One swinging lever joins a hydraulic cylinder, a hold-down sling and a locking pin. Datum: its pivot, x rearwards, z up, in mm.

- Pivot: a shaft with a 36.05 seat, 20 long.
- Sling fitting: a 15.9 pin at (48.8, -69.6). It pulls forwards and down, 35 to 51° from level, with 11.1 kN, or up to 23 kN when the cylinder's relief valve opens. It must settle freely.
- Cylinder: a 15.9 pin at (105, 125), pulling up.
- Both forks have slots 20.8 wide, open for 40 from their pins.
- Locking pin: 9.9 across, 225 straight above the pivot, in a slot 22 wide whose floor is 252 up. It must catch the lever in steps of at most 6 at the sling, from 7° behind the upright to 21° in front.

It works outdoors. Make 5 a year.

The lever is one 20 mm plate of S355, laser-cut, then drilled and reamed in one jig and zinc plated. At 20.0 mm it has 0.4 mm of room on each side in the forks. Rolled plate can come up to 1 mm over size and would not enter them, so measure the plate before cutting and take none over 20.4 mm.

The sling's arm is at least 44 mm wide and grows towards the pivot. Even with 44 mm at 45 mm from the pin, 23,000 x 45 / (20 x 44² / 6) = 160 MPa, less than half the yield strength.

A fan above the pivot carries eight 10.5 mm holes on a 225 mm radius, 3.5° apart. One step moves the sling 85 x 0.061 = 5.2 mm. Only 3.2 mm of metal remains between holes, which is why this is steel and not aluminium. The fan's straight rear edge makes a ninth seat, 7° behind the upright. Its rim stays below the slot's floor.

The pivot is reamed to 36 mm for a press fit and the cylinder's eye to 16 mm. The sling's eye is drilled to 17 mm, so its fitting can settle.

The part in build123d (millimetres):

```python
"""Crank. Sling's eye below, rod's eye behind, lock fan above; the fan's rear edge is the lock's last seat.
It is drawn flat about its pivot: y here is the brief's z, and z runs through the plate."""

from math import cos, radians, sin, tan
from typing import NamedTuple
from build123d import *

Z = Vector(0, 0, 1)
DRILL_POINT = 118
PULL_PIVOT = (20, 795)
CRANK_PIVOT = (-85, 415)
CRANK_T = 20
CRANK_SEAT = 36
ROD_ARM = (PULL_PIVOT[0] - CRANK_PIVOT[0], 125)
FORK_PIN = 16
SLING_ARM = 85
SLING_EYE_R = 22
SLING_SLOPE = 35
LOCK_R = 225
LOCK_PITCH = 3.5
LOCK_HOLES = range(-1, 7)
LOCK_HOLE_D = 10.5
LOCK_FAN = (22.2, 16)


def polar(r, angle, centre=(0, 0)):
    return centre[0] + r * cos(radians(angle)), centre[1] + r * sin(radians(angle))


SLING_EYE = polar(SLING_ARM, SLING_SLOPE - 90)


class Bore(NamedTuple):
    """A machined hole. kind: drill, flat, tap or ream; d is cut to size_depth, its pilot to depth; sink: countersink diameter."""

    at: Vector
    along: Vector
    kind: str
    d: float
    size_depth: float
    depth: float
    pitch: float = 0
    sink: float = 0
    through: bool = False

    @property
    def pilot(self):
        return {"drill": self.d, "flat": self.d, "tap": round(self.d - self.pitch + 0.001, 1), "ream": self.d - 0.3}[self.kind]


def drilled(at, along, d, depth, through=True):
    return Bore(Vector(at), along, "drill", d, depth, depth, through=through)


def reamed(at, along, d, depth, through=True):
    return Bore(Vector(at), along, "ream", d, depth, depth if through else depth + 2, through=through)


def drill(holes):
    """Takes the holes out of the part that is being built."""
    for layer in range(3):
        tools = []
        for h in holes:
            place, lead = Plane(h.at, z_dir=h.along), 0.01
            if layer == 0 and h.sink:
                tools.append(Solid.make_cone(h.sink / 2 + lead, h.pilot / 2, (h.sink - h.pilot) / 2 + lead, place.offset(-lead)))
            elif layer == 1:
                tools.append(Solid.make_cylinder(h.d / 2, h.size_depth + lead + lead * h.through, place.offset(-lead)))
            elif layer == 2 and not h.through and h.kind != "flat":
                tip = h.depth + h.pilot / 2 / tan(radians(DRILL_POINT / 2))
                section = Face(Wire.make_polygon([(0, 0, 0), (h.pilot / 2, 0, 0), (h.pilot / 2, 0, h.depth), (0, 0, tip)]))
                tools.append(place * Solid.revolve(section, 360, Axis.Z))
        if tools:
            add(tools, mode=Mode.SUBTRACT)


def finished(builder, holes=(), **facts):
    """The part, carrying what its programs need: its holes, and its blank, section, steps or folds."""
    part = builder.part
    part.holes, part.facts = list(holes), facts
    return part


def path(points, closed=True):
    """Edges through (x, y) or (x, y, corner radius)."""
    corners, ends = [Vector(*p[:2]) for p in points], []
    for k, (here, given) in enumerate(zip(corners, points)):
        if len(given) < 3 or not given[2]:
            ends.append([here])
            continue
        back, on = (corners[k - 1] - here).normalized(), (corners[(k + 1) % len(corners)] - here).normalized()
        half = radians(back.get_angle(on)) / 2
        reach = given[2] / tan(half)
        ends.append([here + back * reach, here + (back + on).normalized() * (given[2] / sin(half) - given[2]), here + on * reach])
    edges = []
    for k, end in enumerate(ends):
        if len(end) == 3:
            edges.append(Edge.make_three_point_arc(*end))
        following = ends[(k + 1) % len(ends)][0]
        if (closed or k < len(ends) - 1) and (following - end[-1]).length > 1e-6:
            edges.append(Edge.make_line(end[-1], following))
    return edges


def outline(points):
    face = Face(Wire(path(points)))
    return face if face.normal_at().Z > 0 else -face


(eye_x, eye_z), (rear, rim), r = ROD_ARM, LOCK_FAN, SLING_EYE_R
first, last = (90 + LOCK_PITCH * k for k in (LOCK_HOLES[0], LOCK_HOLES[-1]))
arm = lambda out, back: polar(back, SLING_SLOPE, polar(out, SLING_SLOPE - 90))
holes = [reamed((0, 0, CRANK_T), -Z, CRANK_SEAT, CRANK_T), reamed((*ROD_ARM, CRANK_T), -Z, FORK_PIN, CRANK_T),
         drilled((*SLING_EYE, CRANK_T), -Z, FORK_PIN + 1, CRANK_T),
         *[drilled((*polar(LOCK_R, 90 + LOCK_PITCH * k), CRANK_T), -Z, LOCK_HOLE_D, CRANK_T)._replace(sink=LOCK_HOLE_D + 1) for k in LOCK_HOLES]]
with BuildPart() as p:
    with BuildSketch() as blank:
        add(outline([(-44, -40, 38), (*arm(40, -r), 15), (*arm(SLING_ARM + r, -r), r - 1), (*arm(SLING_ARM + r, r), r - 1), (*arm(35, 40), 40),
                     (80, 62, 60), (eye_x + 32, eye_z - 7, 22), (eye_x + 5, eye_z + 33, 22), (rear, 75, 14), (rear, LOCK_R + rim, 6),
                     (*polar(LOCK_R + rim + 5, (first + last) / 2), 200), (*polar(LOCK_R + rim, last + 4.5), 8), (-42, 20, 100)]))
    extrude(amount=CRANK_T)
    drill(holes)

result = finished(p, holes, blank=blank.sketch)
```
